Each side of a child's prosthetic wrist turns on one of these. It joins a nylon bar on the forearm to a nylon arm on the hand.

Take the bar's face toward the arm as datum. Behind it, the bar has a seat reamed to 5.0 mm, 3 mm long. Ahead of it, the arm has an eye reamed to 5.0 mm, which runs from 0.6 to 2.9 mm; a recess of 8.4 mm diameter lies between eye and bar. Seat and eye each have a 0.3 mm chamfer where the sleeve enters. An M3 screw passes through everything. Its head is on the arm's side and its washer and nut bear on the bar. It is tightened to about 250 N, and the wrist must still turn freely.

The eye presses with 38 N in hard use, and with about 190 N when the wrist is forced onto its stop. It swings through 30 degrees, 100,000 times a year, in sweat and sand, without grease. We need 200 a year.

The screw must clamp the bar hard and leave the arm free, so its force has to pass through metal and never through the eye. The sleeve has three steps: a spigot in the bar, a collar against the bar's face, and a journal for the eye.

The spigot is 5.05 mm, a press fit, and 2.8 mm long. That is 0.2 mm short of the seat, so the nut pulls the bar against the collar and doesn't bottom on the sleeve. The collar is 8 x 0.5 mm. The journal is 4.9 mm and ends 3.0 mm from the bar, where the screw's head bears on it. The 2.3 mm eye keeps 0.1 mm of play at each face.

Stainless 303 turns cleanly, though it resists salty sweat less well than 304. All diameters come from one chucking, so they run true. The bore is 3.2 mm. Both ends have 0.2 mm chamfers to enter the nylon, and the journal's root has a 0.2 mm fillet.

The model, in build123d:

```python
"""Pivot sleeve. Its collar bears on the bar at z = 0."""

from build123d import *

SLEEVE_BORE, SPIGOT_D, SPIGOT_L, COLLAR_D, COLLAR_T, JOURNAL_D, JOURNAL_L, SLEEVE_EDGE = 3.2, 5.05, 2.8, 8, 0.5, 4.9, 2.5, 0.2
BASE = (Align.CENTER, Align.CENTER, Align.MIN)
HANGING = (Align.CENTER, Align.CENTER, Align.MAX)

with BuildPart() as bush:
    Cylinder(SPIGOT_D / 2, SPIGOT_L, align=HANGING)
    Cylinder(COLLAR_D / 2, COLLAR_T, align=BASE)
    Cylinder(JOURNAL_D / 2, COLLAR_T + JOURNAL_L, align=BASE)
    rims = bush.edges().filter_by(GeomType.CIRCLE).sort_by(Axis.Z)
    chamfer([rims[0], rims[-1]], SLEEVE_EDGE)
    root = bush.edges().filter_by_position(Axis.Z, COLLAR_T - 0.01, COLLAR_T + 0.01).sort_by(SortBy.RADIUS)[0]
    fillet(root, SLEEVE_EDGE)
    Hole(SLEEVE_BORE / 2)

result = bush.part
```
